Design a trip for a machine's cycle switch. It travels on the side of a slide's saddle and pushes the switch's roller down as it passes. Two are set along each saddle. Datum: the saddle's side face and the centre line of its T-slot.

- T-slot: DIN 650 size 10, neck 10 mm wide, lips 9 mm thick; an M8 slot nut runs in it
- Roller: on a track 48 mm out from the side face; its top must be pushed down to 49 mm below the slot's centre line
- Roller force: up to 50 N, from either direction of travel, thousands of times a week
- Can be moved to any place along the slot with one key, and must not twist
- Stay below the load face, 29 mm above the slot's centre line, and within 65 mm of the side face
- Coolant and chips
- 300 a year

The roller lies both outside and below the slot, so the part is an arm with a leg, milled in one piece from C45 flat bar.

The arm is 22 × 24 in section and reaches 60 out. The leg fills the last 23 mm, from 37 to 60, so the track at 48 runs near its middle. It ends in a half-round of 11 mm radius, lowest at 49 mm. The same curve meets the roller from both directions. This tip is induction hardened against the repeated contact, and the whole is then blackened.

One M8×65 screw runs through the arm into the slot nut, its head sunk 9 deep in the outer face. A tongue 9.8 wide and 1.5 high sits in the slot's neck. It stops the dog from twisting, yet lets it slide once the screw is loose.

The arm's upper corners are rounded by 6, and the outer edges broken by 1.5.

CAD program (OpenSCAD, mm):

```openscad
// Dog. z runs out from the saddle's side along the screw, and the cam hangs toward -y.

$fn = 96;

CLEARANCE = 9;     // M8
COUNTERBORE = 14;  // M8
T_NECK = 10;
DOG_T = 22;
DOG_OUT = 60;
DOG_ARM = 24;
DOG_LEG = 23;
DOG_DROP = 49;
DOG_R = 6;
DOG_EDGE = 1.5;
DOG_TONGUE = T_NECK - 0.2;
DOG_TONGUE_H = 1.5;
DOG_SINK = 9;
eps = 0.01;

module bore(d, depth) {
    translate([0, 0, -depth])
        cylinder(d = d, h = depth + eps);
}

module counterbored(sink, depth) {
    bore(COUNTERBORE, sink);
    bore(CLEARANCE, depth);
}

// Places its children at the centres of the two rounded corners.
module corners() {
    for (x = [-1, 1])
        translate([x * (DOG_T / 2 - DOG_R), DOG_ARM / 2 - DOG_R])
            children();
}

module arm() {
    linear_extrude(DOG_OUT - DOG_EDGE)
        hull() {
            corners() circle(DOG_R);
            translate([-DOG_T / 2, -DOG_ARM / 2])
                square([DOG_T, DOG_ARM / 2]);
        }
}

// A round post with its top edge chamfered.
module post(r) {
    cylinder(r = r, h = DOG_LEG - DOG_EDGE);
    translate([0, 0, DOG_LEG - DOG_EDGE])
        cylinder(r1 = r, r2 = r - DOG_EDGE, h = DOG_EDGE);
}

module leg() {
    translate([0, 0, DOG_OUT - DOG_LEG])
        hull() {
            corners() post(DOG_R);
            translate([0, DOG_T / 2 - DOG_DROP, 0])
                post(DOG_T / 2);
        }
}

module tongue() {
    translate([-DOG_T / 2, -DOG_TONGUE / 2, -DOG_TONGUE_H])
        cube([DOG_T, DOG_TONGUE, DOG_TONGUE_H + eps]);
}

difference() {
    union() {
        arm();
        leg();
        tongue();
    }
    translate([0, 0, DOG_OUT])
        counterbored(DOG_SINK, DOG_OUT + DOG_TONGUE_H + eps);
}
```
